On a drone's landing gear a level rail, 20 mm outside, meets a leaning leg, 25 mm outside. Both are carbon tubes with 1 mm walls. Their axes cross at 74.5°, and the rail stops 16 mm short of the crossing, which is your datum. Two half shells, parted in the plane of the axes, hold the joint; design the one that the screws pass through.

The opposite half has bosses for 2.9 mm tapping screws, 32 mm along the rail and 16.5 mm to either side of it. The leg has a 3.2 mm hole through the datum, square to that plane.

In a hard, level landing the rail pulls with about 150 N along its length. It also carries its share of the battery tray, about 70 N downward. We need 800 a year, for outdoor use.

The half has to follow two tubes at an odd angle and stay light, which suits a moulding in glass-filled nylon with 2.5 mm walls round the tubes.

The bores are at tube size, 25 and 20 mm, but the edge stops 0.2 mm short of the parting plane. With the same on the other half, a 0.4 mm gap remains, so the screws squeeze the tubes before the halves can touch. The rail has no cross hole and relies on that squeeze against the 150 N, so its hold is to be tested.

The barrel covers 22 mm of leg either way and reaches 42 mm along the rail, which gives the rail 26 mm of seat. Ears 4 mm thick spread from the crossing to the two screws and brace the corner; here they have plain clearance holes.

An M3 bolt through the leg's hole bears on a moulded flat and keeps the joint from sliding along the leg.

The part in CadQuery (millimetres):

```python
"""Rail tee A."""

import math
import cadquery as cq

DRAFT = 1.5
CLEAR = {3: 3.4, 4: 4.5, 5: 5.5}
BOLT_HOLE = 3.2  # for an M3 bolt across a tube
STRUT_D = 25
RAIL_D = 20
SPLAY = 15.5
TEE_WALL, TEE_GAP, TEE_EAR_R, TEE_EAR_T, TEE_BOSS, TEE_SEAT = 2.5, 0.2, 4.2, 4, 9.5, 2.3
RAIL_TEE_HALF = 22
RAIL_TEE_L = 42
RAIL_TEE_EAR = (32, 16.5)


def belt(circles, z):
    """The outline at height z of a band drawn round circles (u, v, radius), which are given anticlockwise."""
    ways = [
        math.degrees(math.atan2(b[1] - a[1], b[0] - a[0]) - math.acos((a[2] - b[2]) / math.dist(a[:2], b[:2])))
        for a, b in zip(circles, [*circles[1:], circles[0]])
    ]

    def on(c, angle):
        return (c[0] + c[2] * math.cos(math.radians(angle)), c[1] + c[2] * math.sin(math.radians(angle)))

    band = cq.Workplane("XY", origin=(0, 0, z)).moveTo(*on(circles[0], ways[-1]))
    for k, c in enumerate(circles):
        middle = ways[k - 1] + (ways[k] - ways[k - 1]) % 360 / 2
        band = band.threePointArc(on(c, middle), on(c, ways[k]))
        band = band.lineTo(*on(circles[(k + 1) % len(circles)], ways[k]))
    return band.close()


def post(x, y, z0, z1, r, draft=DRAFT):
    """A drafted boss or core pin of radius r at z0, which narrows toward z1."""
    height = abs(z1 - z0)
    return cq.Solid.makeCone(
        r, r - height * math.tan(math.radians(draft)), height, cq.Vector(x, y, z0), cq.Vector(0, 0, z1 - z0)
    )


def tee_barrel(bore, start, end):
    """The outside of a tee's barrel along X, with coned ends."""
    r = bore / 2
    return (
        cq.Workplane("XY")
        .polyline([
            (start, 0), (start, r - 1), (start + 1, r + TEE_WALL),
            (end - 1, r + TEE_WALL), (end, r - 1), (end, 0),
        ])
        .close()
        .revolve(360, (0, 0, 0), (1, 0, 0))
    )


RAIL_TEE = (STRUT_D, RAIL_TEE_HALF, RAIL_D, RAIL_TEE_L, 90 - SPLAY)
RAIL_TEE_BOLTS = ((0, 0, STRUT_D / 2 + TEE_SEAT),)


def tee_half(run_d, run_half, branch_d, branch_l, angle, ear, bolts):
    """Half a tee above its seam: a run along X, and a branch at an angle with an ear on each side.

    The screws pass through the ears."""
    turn = ((0, 0, 0), (0, 0, 1), angle)
    ears = [(ear[0], s * ear[1]) for s in (1, -1)]

    below = cq.Workplane("XY", origin=(0, 0, TEE_GAP - 30)).box(200, 200, 60)
    tee = (
        tee_barrel(run_d, -run_half, run_half)
        .union(tee_barrel(branch_d, 4.5, branch_l).rotate(*turn))
        .cut(below)
    )

    flange = belt(
        [
            (*ears[0], TEE_EAR_R),
            (run_d / 2, branch_d / 2, 5),
            (run_d / 2, -branch_d / 2, 5),
            (*ears[1], TEE_EAR_R),
        ],
        TEE_GAP,
    ).extrude(TEE_EAR_T, taper=DRAFT)
    tee = tee.union(flange.rotate(*turn))

    # The room over the flats that the cross bolts bear on
    for x, y, z in bolts:
        tee = tee.union(post(x, y, z - TEE_SEAT - 2, z, 4)).cut(post(x, y, z, z + 8, 4.4, -10))

    run_bore = cq.Workplane("YZ", origin=(-run_half - 1, 0, 0)).circle(run_d / 2).extrude(2 * run_half + 2)
    branch_bore = cq.Workplane("YZ", origin=(5, 0, 0)).circle(branch_d / 2).extrude(branch_l - 4)
    tee = tee.cut(run_bore).cut(branch_bore.rotate(*turn))

    for x, y in ears:
        screw = cq.Workplane(obj=post(x, y, TEE_BOSS, 0, (CLEAR[3] + 0.2) / 2, 0.6))
        tee = tee.cut(screw.rotate(*turn))
    for x, y, z in bolts:
        tee = tee.cut(cq.Workplane("XY").center(x, y).circle(BOLT_HOLE / 2).extrude(z))
    return tee


result = tee_half(*RAIL_TEE, RAIL_TEE_EAR, RAIL_TEE_BOLTS)
```
